Two acrylic uprights carry the upper shaft of a belt drive on a small robot. This part ties the foot of one upright to the base plate, and the upright must be able to slide up and down by 2 mm to set the belt.

- Upright: 5 mm thick, standing square on the base. It has two upright slots for M3, 8 mm above the base and 10 mm to either side of the middle of the tab under its foot.
- Base: 5 mm acrylic, with M3 holes 8 mm out from the upright's face and 15 mm to either side of the same middle.
- Load: about 25 N down at the shaft, 39 mm ahead of the same middle.
- Lock nuts, 5.5 mm across flats and 4 mm high, sit on this part's inner faces.
- The upright is removed for belt changes; this part stays on the base.
- Two are needed.

This is a square joint between two plates, so a 40 mm length of stock 15 × 15 × 2 mm aluminium angle does it, sawn and drilled. An acrylic block cemented on would not let the upright slide or come off.

All four holes are 3.4 mm and sit 8 mm from the corner. In one leg they are 10 mm from the middle and in the other 15 mm. Directly opposite each other, the nuts would meet in the corner: each stands up to 6 mm from the outer face, and the other's flat begins at 5.25 mm. The 5 mm stagger lets them pass.

The load tips the upright forward with 25 N × 39 mm = 975 N mm. The upright's screws, 20 mm apart, take it as 49 N each, and the base screws, 30 mm apart, as 33 N each. The base screws' share is small for M3. The upright's slots run the way of the load, so there only friction holds: with half of the 25 N added, the front screw must hold 61 N. Tightened to 0.3 N m beyond the lock nut's drag, with a 9 mm washer on the acrylic, an M3 screw clamps with about 500 N, which at a friction of 0.2 holds 100 N. Acrylic creeps, so these two screws are tightened again after a day and each time the belt is set.

The holes are round, because the upright's slots already give the adjustment. At 40 mm long, the angle leaves 5 mm beyond the outer hole centres.

The part in OpenSCAD (millimetres):

```openscad
// Corner angle. The origin is on the outer corner, halfway along.
//
// x points up the upright, y out over the base, and z along the foot.

$fn = 96;

m3_hole = 3.4;
angle_leg = 15;
angle_t = 2;
angle_l = 40;
angle_hole = 8;
angle_near = 10;
angle_far = 15;
eps = 0.01;

module profile() {
    square([angle_leg, angle_t]);
    square([angle_t, angle_leg]);
}

module hole_pair(spread) {
    for (side = [-1, 1])
        translate([angle_hole, side * spread, 0])
            cylinder(d = m3_hole, h = 2 * (angle_t + eps), center = true);
}

module angle(length = angle_l) {
    difference() {
        linear_extrude(height = length, center = true)
            profile();
        rotate([90, 0, 0])
            hole_pair(angle_near);
        rotate([90, 0, 90])
            hole_pair(angle_far);
    }
}

angle();
```
